The handle-end body section of a 690 V switch closes the last pole and holds the mechanism that rests the shaft in ON and OFF. Measure from the pole's middle plane, where 4 mm copper terminals are clamped; a 2 mm steel bracket ends flush at 28.5 mm. Blades turn at a 24.4 mm radius within 7.25 mm of the plane. A steel cam has two opposite lugs, 30 mm across and 24 degrees wide, from 13.5 to 26.2 mm; they must stop after 90 degrees and bear 22 N m. On either side of the shaft, a shoe 19.2 mm wide and 7.7 mm high is pushed inward by two 9.5 mm coil springs, which end 40.7 mm from the axis and thrust with up to 500 N together. M5 rods pass at (37, 8) and (-37, -8) mm, in 7 mm insulating sleeves that end at 14.5 mm. The body is 90 x 36 mm; 30,000 are made a year.

The piece insulates a pole, carries springs and stops a handle, so I use compression-moulded glass-filled polyester and form everything along the shaft.

- **Stops:** two tracks, 114 degrees wide plus an allowance for draft, give the 24 degree lugs their 90 degrees. At 22 N m each lug presses with about 850 N on 15 mm², 56 MPa.
- **Spring channel:** it is 8 mm deep and open toward the bracket, which closes it. The 9.5 mm springs lie in troughs sunk into its floor.
- **Tilt:** a level channel, nearly 10 mm to each side of its axis, would cut into the rods at 8 mm. Turned by 9 degrees, it passes them with about 1 mm of wall beside the rod hole.
- **Pole side:** half a blade chamber of 25.5 mm radius, 7.5 mm deep, runs out into windows above and below. Dowel holes line the section up with its neighbour.

The model, in CadQuery:

```python
"""Detent housing."""

import math

import cadquery as cq

DRAFT, POCKET_DRAFT, PLAY, FIT = 0.5, 1, 0.3, 0.1
PITCH = 44
SWING = 90
BODY_L, BODY_W, BODY_H, BODY_R, WALL = 145, 90, 36, 4, 3
END_L = BODY_L / 2 - PITCH
SEAM_GAP = 0.3  # the housings close on the terminals, so that the tie rods clamp these
WINDOW_W, WINDOW_FRONT, WINDOW_BACK = 15, 21, 17
RECESS_W, RECESS_FROM, RECESS_DEEP = 30, 9, 3  # above the back terminals and below the front ones
END_PARTING = RECESS_W / 2
CHAMBER_R = 25.5
HUB_BORE = 29
HUB_DEEP = 11
CAP_DEEP, RIB, CORNER_R = 8, 2, 0.6
DOWEL_AT, DOWEL_D, DOWEL_H = (29, 10.8), 4, 3
ROD_AT = (37, 8)
ROD_HOLE = 5.5
SLEEVE_HOLE = 7.6
BAR_W = 25
BAR_T = 4
BAR_TIP = 77
PAD_FROM, PAD_TO, PAD_W, LAND_FROM, LAND, NOTCH_R = 16.5, 23.5, 19, 34, 3.5, 5.5
HEEL_FROM, HEEL_TO, HEEL = 31, 38, 15
ENTRY_EDGE = ((PAD_FROM, -PAD_W / 2), (WINDOW_FRONT, -BAR_W / 2))
HUB_D = 28
JOURNAL = 21.8
SOCKET_AT = 13.5
OPENING_W = 16.2
CAM_D = 30
CAM_ROOM = 31
LUG_ANGLE = 24
DETENT_TILT = -9  # takes the springs past the tie rods
ROLLER_AT = 15
SHOE_BACK = 5
COIL_D = 9.5
COIL_L = 20.7
COIL_AT, COIL_PITCH = ROLLER_AT + SHOE_BACK, COIL_D + FIT
SHOE_W = 2 * COIL_PITCH
SHEET = 2
BRACKET_W = 84
BRACKET_TOP = 15
BRACKET_AT = BODY_L / 2 - SHEET
DETENT_AT = BRACKET_AT - CAP_DEEP / 2
COIL_SUNK = (COIL_D + PLAY - CAP_DEEP) / 2


def patch(x0, x1, y0, y1, r=0):
    s = cq.Sketch().push([((x0 + x1) / 2, (y0 + y1) / 2)]).rect(x1 - x0, y1 - y0).reset()
    return s.vertices().fillet(r).reset() if r else s


def disc(d, at=(0, 0)):
    return cq.Sketch().push([at]).circle(d / 2).reset()


def twice(solid):
    """The solid, and the same half a turn round the shaft."""
    return solid.union(solid.rotate((0, 0, 0), (0, 0, 1), 180))


def drafted(shape, start, end, draft=POCKET_DRAFT):
    """The shape extruded from one height to another, narrowing on the way."""
    prism = cq.Workplane("XY").placeSketch(shape).extrude(abs(end - start), taper=draft)
    if end < start:
        prism = prism.mirror("XY")
    return prism.translate((0, 0, start))


def housing_block(length):
    """The body's outside, drafted from its parting line down to Z = 0."""
    outline = patch(-BODY_W / 2, BODY_W / 2, -BODY_H / 2, BODY_H / 2, BODY_R)
    return drafted(outline, length, 0, DRAFT)


def chamber_outline():
    """The blades' room and its two windows; behind each window a block backs the fixed contact."""
    block = PAD_W / 2 - PLAY
    block_end = math.sqrt(CHAMBER_R**2 - block**2)
    window_end = math.sqrt(CHAMBER_R**2 - WINDOW_FRONT**2)
    bulge = CORNER_R * (1 - math.sqrt(0.5))
    w = cq.Workplane("XY").moveTo(WINDOW_FRONT, -window_end)
    for s in (1, -1):
        w = (
            w.threePointArc((s * CHAMBER_R, 0), (s * block_end, s * block))
            .lineTo(s * (WINDOW_BACK + CORNER_R), s * block)
            .threePointArc(
                (s * (WINDOW_BACK + bulge), s * (block + bulge)),
                (s * WINDOW_BACK, s * (block + CORNER_R)),
            )
            .lineTo(s * WINDOW_BACK, s * BODY_H)
            .lineTo(-s * WINDOW_FRONT, s * BODY_H)
            .lineTo(-s * WINDOW_FRONT, s * window_end)
        )
    return cq.Sketch().face(w.close().val())


def beside_bearing():
    inner, outer = HUB_BORE / 2 + WALL, CHAMBER_R - CORNER_R
    low, high = -BAR_W / 2, OPENING_W / 2
    outline = (
        cq.Workplane("XY")
        .moveTo(math.sqrt(inner**2 - low**2), low)
        .lineTo(math.sqrt(outer**2 - low**2), low)
        .threePointArc((outer, 0), (math.sqrt(outer**2 - high**2), high))
        .lineTo(math.sqrt(inner**2 - high**2), high)
        .threePointArc((inner, 0), (math.sqrt(inner**2 - low**2), low))
        .close()
    )
    return cq.Sketch().face(outline.val()).vertices().fillet(CORNER_R).reset()


def pole_side(length, pocket, journal=JOURNAL):
    """Half a pole, from the seam at Z = 0: chamber, windows, recesses, bearing and terminal seats."""
    seat = terminal_outline(relief=PLAY - FIT).offset2D(FIT)[0]
    return (
        housing_block(length)
        .cut(drafted(chamber_outline(), 0, WINDOW_W / 2))
        .cut(twice(drafted(patch(RECESS_FROM, BODY_W, BODY_H / 2 - RECESS_DEEP, BODY_H), 0, RECESS_W / 2)))
        .cut(drafted(disc(HUB_BORE), 0, HUB_DEEP))
        .cut(drafted(disc(journal + PLAY), HUB_DEEP, HUB_DEEP + WALL, DRAFT))  # runs into the detent room
        .cut(twice(drafted(disc(SLEEVE_HOLE, ROD_AT), 0, length, DRAFT)))
        .cut(twice(drafted(beside_bearing(), 0, pocket)))  # coring
        .cut(twice(drafted(patch(CHAMBER_R + WALL, BODY_W / 2 - BODY_R, RIB - BAR_W / 2, LAND - WALL, 1.5), 0, pocket)))
        .cut(twice(cq.Workplane("XY").add(seat).toPending().extrude(BAR_T / 2)))
        .cut(cq.Workplane("XY").box(BODY_L, BODY_W, SEAM_GAP))
    )


def dowel_holes():
    return twice(drafted(disc(DOWEL_D + FIT, DOWEL_AT), 0, DOWEL_H + PLAY))


def bracket_side(*coring):
    """The outer part of an end housing, from its rim at Z = 0."""
    length = END_L - END_PARTING
    sheet = patch(-(BRACKET_W + PLAY) / 2, (BRACKET_W + PLAY) / 2, -BODY_H, BRACKET_TOP + PLAY / 2, SHEET)
    body = (
        housing_block(length)
        .cut(drafted(sheet, 0, SHEET))
        .cut(twice(drafted(disc(ROD_HOLE, ROD_AT), SHEET, length, DRAFT)))
    )
    for reach in coring:
        body = body.cut(twice(drafted(patch(CAM_D / 2 + RIB, *reach, 1.5), SHEET, SHEET + CAP_DEEP)))
    return body


def track_outline(spread):
    """The journal's bore with a sector for each of the cam's lugs."""
    half = (SWING + LUG_ANGLE + spread) / 2
    inner, outer = (JOURNAL + PLAY) / 2, BODY_H / 2

    def polar(r, angle):
        return r * math.cos(math.radians(angle)), r * math.sin(math.radians(angle))

    w = cq.Workplane("XY").moveTo(*polar(inner, 90 - half))
    for middle in (90, 270):
        w = (
            w.lineTo(*polar(outer, middle - half))
            .threePointArc(polar(outer, middle), polar(outer, middle + half))
            .lineTo(*polar(inner, middle + half))
            .threePointArc(polar(inner, middle + 90), polar(inner, middle + 180 - half))
        )
    corners = cq.selectors.BoxSelector((-HUB_D / 2, -HUB_D / 2, -1), (HUB_D / 2, HUB_D / 2, 1))
    return cq.Sketch().face(w.close().val()).vertices(corners).fillet(0.5).reset()


def detent_room():
    """The tracks in which the cam's lugs bear and stop, the lobes' room, and the channel for shoes and springs."""
    floor, track_floor, length = END_L - SHEET - CAP_DEEP, SOCKET_AT - PLAY, 2 * (COIL_AT + COIL_L)
    spread = math.degrees(4 * (floor - SOCKET_AT) * math.tan(math.radians(DRAFT)) / CAM_D)
    lugs = cq.Solid.makeCone(
        (CAM_D + FIT) / 2, (CAM_D + PLAY) / 2, floor - track_floor, cq.Vector(0, 0, track_floor)
    )
    lobes = cq.Solid.makeCone(CAM_ROOM / 2, CAM_ROOM / 2 + 2 * FIT, END_L - floor, cq.Vector(0, 0, floor))
    channel = cq.Sketch().rect(length + 2 * FIT, SHOE_W + PLAY + FIT)
    room = (
        drafted(track_outline(spread), floor, track_floor, DRAFT)
        .intersect(cq.Workplane(obj=lugs))
        .union(cq.Workplane(obj=lobes))
        .union(drafted(channel, END_L, floor, DRAFT))
    )
    coil_x, coil_z = (length - COIL_L - PLAY) / 2, DETENT_AT - PITCH - COIL_SUNK
    for x in (-coil_x, coil_x):
        for y in (-COIL_PITCH / 2, COIL_PITCH / 2):
            coil = cq.Workplane("YZ", origin=(x, y, coil_z)).cylinder(COIL_L + PLAY, COIL_PITCH / 2)
            room = room.union(coil)
    return room.rotate((0, 0, 0), (0, 0, 1), DETENT_TILT)


def terminal_outline(relief=0):
    """Its straight edges take the lug's torque, heel and shoulder a pull or push. The seat is relieved at the thin walls."""
    half, heel = BAR_W / 2, HEEL + relief
    points = [
        *ENTRY_EDGE, (HEEL_FROM, -half), (HEEL_FROM, -heel), (HEEL_TO, -heel), (HEEL_TO, -half), (BAR_TIP, -half), (BAR_TIP, half),
        (BODY_W / 2, half), (BODY_W / 2, LAND), (LAND_FROM, LAND), (PAD_TO, PAD_W / 2), (PAD_FROM, PAD_W / 2),
    ]
    rod = cq.Vector(*ROD_AT)
    bar = cq.Face.makeFromWires(cq.Wire.makePolygon([cq.Vector(*p) for p in points], close=True))
    notch = cq.Face.makeFromWires(cq.Wire.makeCircle(NOTCH_R - relief, rod, cq.Vector(0, 0, 1)))
    bar = bar.cut(notch).Faces()[0]
    corners = [v for v in bar.Vertices() if (v.Center() - rod).Length > NOTCH_R + PLAY]
    return bar.fillet2D(0.8, corners).outerWire()


bracket = bracket_side((ROD_AT[0] - NOTCH_R, COIL_PITCH, BRACKET_TOP - 0.5))

result = (
    pole_side(END_PARTING, END_PARTING - RIB)
    .union(bracket.mirror("XY").translate((0, 0, END_L)))
    .cut(detent_room())
    .cut(dowel_holes())
)
```
